- Links guide, belt and table inside a linear module. One each, 300 modules a year.
- Datum, mm: module's underside z 0; x and y from the saddle's middle, y along the travel.
- Two runner blocks, 34 wide, at y ±21, tops at z 46.5, M4 threads at x ±13.
- Belt, HTD 5M, 30 wide, 5 mm pitch: its tooth roots lie at z 52.6. Both ends are fixed here, centred at y ±38, under clamps with M4 screws at x ±6.5. Pull: up to 385 N.
- The table's foot, 32.5 wide, stands on z 52.6 to y ±25: M4 at x ±5, y ±19; 4 mm dowels at y ±13; grease passes at y ±7.
- Bumpers, 10 diameter, at x ±23.75, z 33, meet it at y ±25.5 with 1.15 kN each.
- Room: x ±30 at z 26.3–39.7, x ±24.3 above that up to z 50. The ends run into the end blocks' pockets, x ±20 at z 52.6; with the bumpers squeezed 7.6 mm, the drive pulley's flange stands at y −52.8.

The belt's root height and the runner blocks' tops leave 6.1 mm for a plate, so the saddle is a plate with legs, milled from 6061-T6 flat bar. The runner seat and dowel holes come from one set-up, the belt's beds from the other.

Each bed has five grooves, 3.3 mm wide and 2.2 mm deep, with broken edges for the tooth roots. At 385 N a tooth carries 77 N. The belt drops in from above.

The runner screws' heads lie 2.5 mm deep, because the table's foot stands over them. They are button heads, 2.2 mm high; a cap screw's 4 mm would stand proud.

The bumpers act below the plate, beside the runner blocks. Legs 6.2 mm thick reach down and widen into wings 11 mm high, so the bumpers miss the runner blocks, which still take the tilt of the load on the table. Each leg is 51 mm long: 1,150 × 13.5/(6.2 × 51²/6) = 6 MPa. Beyond y ±25.5 legs and wings are cut away, and only the beds go on to ±51. The second dowel sits in a slot.

CAD program (build123d, mm):

```python
"""Carriage saddle. It straddles both runner blocks. The belt's ends are laid into its grooves from above, and its wings take the bumpers' blow."""

from build123d import *

WIDTH = 65
HEIGHT = 65
AXIS_Z = HEIGHT / 2
LEAD_IN = 0.5
ROOM_R = 3.5                                # inside corners that a 6 mm cutter leaves
CLEAR = {3: 3.4, 4: 4.5, 5: 5.5}
CBORE = {3: 6, 4: 8, 5: 9.5}
CBORE_DEPTH = {3: 3.5, 4: 4.5, 5: 5.5}
SEAT_Z = 22.5
DOWEL_D = 4
DOWEL_SLOT_L = 5
RUNNER_W = 34
RUNNER_H = 24
RUNNER_Y = 21
RUNNER_SCREW_X = 13
RUNNER_Z = SEAT_Z + RUNNER_H
BELT_PITCH = 5
PULLEY_R = 20.12
GROOVE_W, GROOVE_H, TIP_R = 3.3, 2.2, 0.4
BELT_ROOT_Z = AXIS_Z + PULLEY_R
SLIP = 0.02
BUMPER_Z = 33
SADDLE_W, SADDLE_END, SADDLE_PLAY = 38, 51, 0.1
LEG_X, LEG_Z = 23.3, 49.5
WING_X, WING_H, WING_END = 29, 11, 25.5
WING_Z = BUMPER_Z - WING_H / 2
RUNNER_CBORE_DEPTH = 2.5
CLAMP_TEETH = 5
CLAMP_Y = 38
CLAMP_SCREW_PITCH = 13
CLAMP_GROOVES = [CLAMP_Y + (k - (CLAMP_TEETH - 1) / 2) * BELT_PITCH for k in range(CLAMP_TEETH)]
FOOT_SCREW_X = 5
FOOT_SCREW_Y = 19
FOOT_DOWEL_Y = 13
GREASE_Y = 7
GREASE_D = 3
BOTH = (-1, 1)
RUNNER_SCREWS = [(i * RUNNER_SCREW_X, k * RUNNER_Y) for k in BOTH for i in (k, -k)]
CLAMP_SCREWS = [(i * CLAMP_SCREW_PITCH / 2, k * CLAMP_Y) for k in BOTH for i in BOTH]
FOOT_SCREWS = [(i * FOOT_SCREW_X, k * FOOT_SCREW_Y) for k in BOTH for i in (k, -k)]
FOOT_DOWELS = [(0, k * FOOT_DOWEL_Y) for k in BOTH]
GREASE_HOLES = [(0, k * GREASE_Y) for k in BOTH]
DOWN = (Align.CENTER, Align.CENTER, Align.MAX)


def round_hole(d, depth):
    """A flat-bottomed hole at each active location."""
    Cylinder(d / 2, depth, align=DOWN, mode=Mode.SUBTRACT)


def screw_hole(m, through, cbore_depth=None):
    """A clearance hole, counterbored for the screw's head."""
    round_hole(CLEAR[m], through)
    round_hole(CBORE[m], cbore_depth or CBORE_DEPTH[m])


def mirrored(points):
    """A whole outline from the points of its right half, bottom to top."""
    return [*points, *[(-x, z) for x, z in reversed(points) if x]]


inside, top = RUNNER_W / 2 + SADDLE_PLAY, BELT_ROOT_Z
groove, tip = GROOVE_W / 2, GROOVE_W / 2 + TIP_R
with BuildPart() as saddle:
    with BuildSketch(Plane.XZ):
        Polygon(*mirrored([(inside, RUNNER_Z), (inside, WING_Z + LEAD_IN), (inside + LEAD_IN, WING_Z), (WING_X, WING_Z), (WING_X, WING_Z + WING_H),
                           (LEG_X, WING_Z + WING_H), (LEG_X, LEG_Z), (SADDLE_W / 2, LEG_Z), (SADDLE_W / 2, top)]), align=None)
    extrude(amount=SADDLE_END, both=True)
    # Legs and wings are cut back, so that only the beds go on toward the pulleys
    with Locations(*[(0, k * (WING_END + SADDLE_END / 2), RUNNER_Z) for k in BOTH]):
        Box(WIDTH, SADDLE_END, RUNNER_H, align=DOWN, mode=Mode.SUBTRACT)
    with BuildSketch(Plane.XY.offset(RUNNER_Z)), GridLocations(2 * SADDLE_W, 2 * WING_END + SADDLE_END, 2, 2):
        RectangleRounded(SADDLE_W, SADDLE_END, ROOM_R)
    extrude(amount=top - RUNNER_Z, mode=Mode.SUBTRACT)
    # The pulleys' grooves, laid straight, with their edges broken for the roots of the belt's teeth
    with BuildSketch(Plane.YZ), Locations(*[(k * y, top) for k in BOTH for y in CLAMP_GROOVES]):
        SlotOverall(2 * GROOVE_H, 2 * groove, rotation=90)
        Polygon((-tip, 0), (0, -tip), (tip, 0), align=None)
    extrude(amount=SADDLE_W / 2, both=True, mode=Mode.SUBTRACT)
    with Locations((0, 0, top)):
        with Locations(*RUNNER_SCREWS):
            screw_hole(4, top - RUNNER_Z, RUNNER_CBORE_DEPTH)
        with Locations(*FOOT_SCREWS, *CLAMP_SCREWS):
            round_hole(4, top - RUNNER_Z)
        with Locations(*GREASE_HOLES):
            round_hole(GREASE_D, top - RUNNER_Z)
    # One of the carriage's dowels locates, the other clocks in a slot
    with BuildSketch(Plane.XY.offset(RUNNER_Z)):
        with Locations(FOOT_DOWELS[0]):
            Circle((DOWEL_D + SLIP) / 2)
        with Locations(FOOT_DOWELS[1]):
            SlotOverall(DOWEL_SLOT_L, DOWEL_D + SLIP, rotation=90)
    extrude(amount=top - RUNNER_Z, mode=Mode.SUBTRACT)

result = saddle.part
```
